This is the deck of a small racing quadcopter. It lies on the roots of four arms and carries the camera bay and the roof posts. Positions are from the frame's centre, nose toward −y.

- Arms: 13 mm wide, below the deck on the two 45-degree diagonals. M3 screws pass up at radii of 11 and 30 mm.
- A threaded cross-shaped brace lies on top along the same diagonals. The space between arms and brace is 2 mm.
- Board posts: M3 studs on a 30.5 mm square.
- Roof posts: M3 screws from below at (±10.8, −45.5) and (±8.8, 26.1).
- Camera cheeks: tabs 1.5 x 3.2 mm and 1.8 mm long at (±14.85, −26.2), long side along y. They need slight sideways play.
- Load: 100 N up or down on one arm, 105 mm from the centre.
- Wet grass and grit; as light as possible.
- 2,000 a year.

The space fixes the thickness at 2 mm, so weight has to come out between the places that carry load. I mill the plate from 7075-T6 sheet, which is strong enough to be thinned to 0.6 mm in five pockets on the underside. Full-thickness bands 6.6 mm wide stay along both diagonals, where the brace presses the plate onto the arms. Rails beside the nose pockets stay solid for the cheeks and the front posts.

Four round-ended lobes, 11.6 mm wide, follow the arms to a radius of 35 mm, 5 mm past the outer screws, so that an arm bears on the plate beyond its last screw. The tab slots are 1.6 x 4.8 mm with round ends, which a small cutter leaves anyway. Their straight sides are as long as the tab, 3.2 mm, and give it 0.1 mm of play. The round ends of a 4.4 mm slot catch the tab's corners: there the slot is only 1.55 mm wide, so a 1.5 mm tab has 0.05 mm of play, and one from 1.55 mm sheet has none. The cheeks have the same tabs on top, so I ask the roof's designer for slots 4.8 mm long too. The screw holes are 3.2 mm with a small lead-in below, where the screws enter. Pockets, holes and outline are therefore all cut from that one side. Two more slots lie in the camera floor.

CAD program (CadQuery, mm):

```python
"""Main plate. The deck on the arms' roots, with the camera's floor in front and two ears behind."""

import math
import cadquery as cq

ARM_ANGLES = (-45, 45, 135, 225)  # front left, rear left, rear right, front right
STACK_PITCH = 30.5  # the standard 30.5 x 30.5 M3 pattern of flight and speed controllers
STACK_RADIUS = STACK_PITCH / math.sqrt(2)
INNER_SCREW_RADIUS = 11
OUTER_SCREW_RADIUS = 30
LEG_RADII = (INNER_SCREW_RADIUS, STACK_RADIUS, OUTER_SCREW_RADIUS)
FRONT_POST = (10.8, -45.5)
REAR_POST = (8.8, 26.1)
PLATE_THICK = 2
CHEEK_THICK = 1.5
SCREW_HOLE = 3.2  # ISO 273 fine
LEAD_IN = 0.3  # on the lower end of each hole
RIB = 1  # stays at full thickness along the flanks and between the nose pockets
POCKET_RADIUS = 1.6
PLATE_FLOOR = 0.6
LOBE_WIDE = 11.6
LOBE_END = 35
LOBE_RADIUS = 4.8
LOBE_BLEND = 1.5
FLANK_X = 18.7
MAIN_CORNERS = [(0, -42.3, 6), (5, -40.4, 2), (7.5, -49.3, 3.3), (14.2, -49.3, 3.5), (FLANK_X, -21, 1), (FLANK_X, 20.2, 1),
                (10.8, 30.3, 3), (6, 30.3, 2), (4, 26.7, 4.5)]
KINKS = [(17.9, -26.1), (FLANK_X, -10.5), (FLANK_X, 10.5), (15.8, 24)]  # about where the left lobes leave the outline
FLOOR_SLOT = (7.6, -28.5)
FLOOR_SLOT_LONG = 7
FLOOR_SLOT_WIDE = 2.8
DIAGONAL_RIB = 6.6  # stays under each leg of the brace and bears on the arm
NOSE_POCKET = (12.8, -39.5)  # its outer front corner; the rails beside it carry the cheeks and the front standoffs
TAIL_POCKET_Y = 21.5
CAMERA_BAY = 28.2  # the tabs' play lets the pivot screws draw the cheeks onto a standard 28 mm camera
CHEEK_X = (CAMERA_BAY + CHEEK_THICK) / 2
TAB_Y = -26.2
TAB_PLAY = 0.1  # by which the slot is wider than the tab; the cheeks' sheet is picked to within 0.05 of its size
TAB_SLOT_WIDE = CHEEK_THICK + TAB_PLAY
TAB_SLOT_LONG = 4.8  # its straight sides are as long as the tab, 3.2, so that the round ends clear the tab's corners

POSTS = [(side * x, y) for x, y in (FRONT_POST, REAR_POST) for side in (1, -1)]
LEG_HOLES = [(radius * math.cos(math.radians(angle)), radius * math.sin(math.radians(angle)))
             for angle in ARM_ANGLES for radius in LEG_RADII]


def both_sides(half):
    """A whole outline from the corners of its left half."""
    return half + [(-x, y, r) for x, y, r in reversed(half) if x]


def rounded(corners):
    """The closed outline through the corners, each rounded to its radius."""
    points = [cq.Vector(x, y, 0) for x, y, _ in corners]
    outline = cq.Workplane("XY")
    for i, (_, _, radius) in enumerate(corners):
        corner = points[i]
        back = (points[i - 1] - corner).normalized()
        ahead = (points[(i + 1) % len(points)] - corner).normalized()
        half_angle = back.getAngle(ahead) / 2
        reach = radius / math.tan(half_angle)
        start, end = corner + back * reach, corner + ahead * reach
        middle = corner + (back + ahead).normalized() * (radius / math.sin(half_angle) - radius)
        outline = outline.lineTo(start.x, start.y) if i else outline.moveTo(start.x, start.y)
        outline = outline.threePointArc((middle.x, middle.y), (end.x, end.y))
    return outline.close()


def pocket(points):
    """The pocket inside the points, with the corners that the cutter leaves."""
    return rounded([(x, y, POCKET_RADIUS) for x, y in points]).extrude(PLATE_THICK - PLATE_FLOOR)


def at_kink(edge):
    """Whether an upright edge stands where a lobe meets the outline."""
    center = edge.Center()
    return any(math.hypot(abs(center.x) - x, center.y - y) < 0.5 for x, y in KINKS)


apex, flank, spine = DIAGONAL_RIB / math.sqrt(2), FLANK_X - RIB, RIB / 2
rail, front = NOSE_POCKET

plate = rounded(both_sides(MAIN_CORNERS)).extrude(PLATE_THICK)
lobes = (
    cq.Workplane("XY")
    .box(2 * LOBE_END, LOBE_WIDE, PLATE_THICK, centered=(True, True, False))
    .edges("|Z")
    .fillet(LOBE_RADIUS)
)
for angle in ARM_ANGLES[:2]:
    plate = plate.union(lobes.rotate((0, 0, 0), (0, 0, 1), angle))
plate = plate.edges("|Z").filter(at_kink).fillet(LOBE_BLEND)

nose_pocket = pocket([(spine, front), (rail, front), (rail, -apex - rail), (spine, -apex - spine)])
flank_pocket = pocket([(apex, 0), (flank, apex - flank), (flank, flank - apex)])
tail_pocket = pocket([(0, apex), (TAIL_POCKET_Y - apex, TAIL_POCKET_Y), (apex - TAIL_POCKET_Y, TAIL_POCKET_Y)])
for side_pocket in (nose_pocket, flank_pocket):
    plate = plate.cut(side_pocket).cut(side_pocket.mirror("YZ"))
plate = plate.cut(tail_pocket)

# the underside, seen from below; the holes are alike on the left and the right
underside = cq.Workplane(cq.Plane(origin=(0, 0, 0), xDir=(-1, 0, 0), normal=(0, 0, -1)))
plate = (
    plate.copyWorkplane(underside)
    .pushPoints(LEG_HOLES + POSTS)
    .cskHole(SCREW_HOLE, SCREW_HOLE + 2 * LEAD_IN, 90)
)

tab_slots = (
    cq.Workplane("XY")
    .pushPoints([(CHEEK_X, TAB_Y), (-CHEEK_X, TAB_Y)])
    .slot2D(TAB_SLOT_LONG, TAB_SLOT_WIDE, 90)
    .extrude(PLATE_THICK)
)
floor_slots = (
    cq.Workplane("XY")
    .pushPoints([FLOOR_SLOT, (-FLOOR_SLOT[0], FLOOR_SLOT[1])])
    .slot2D(FLOOR_SLOT_LONG, FLOOR_SLOT_WIDE, 90)
    .extrude(PLATE_THICK)
)

result = plate.cut(tab_slots).cut(floor_slots)
```
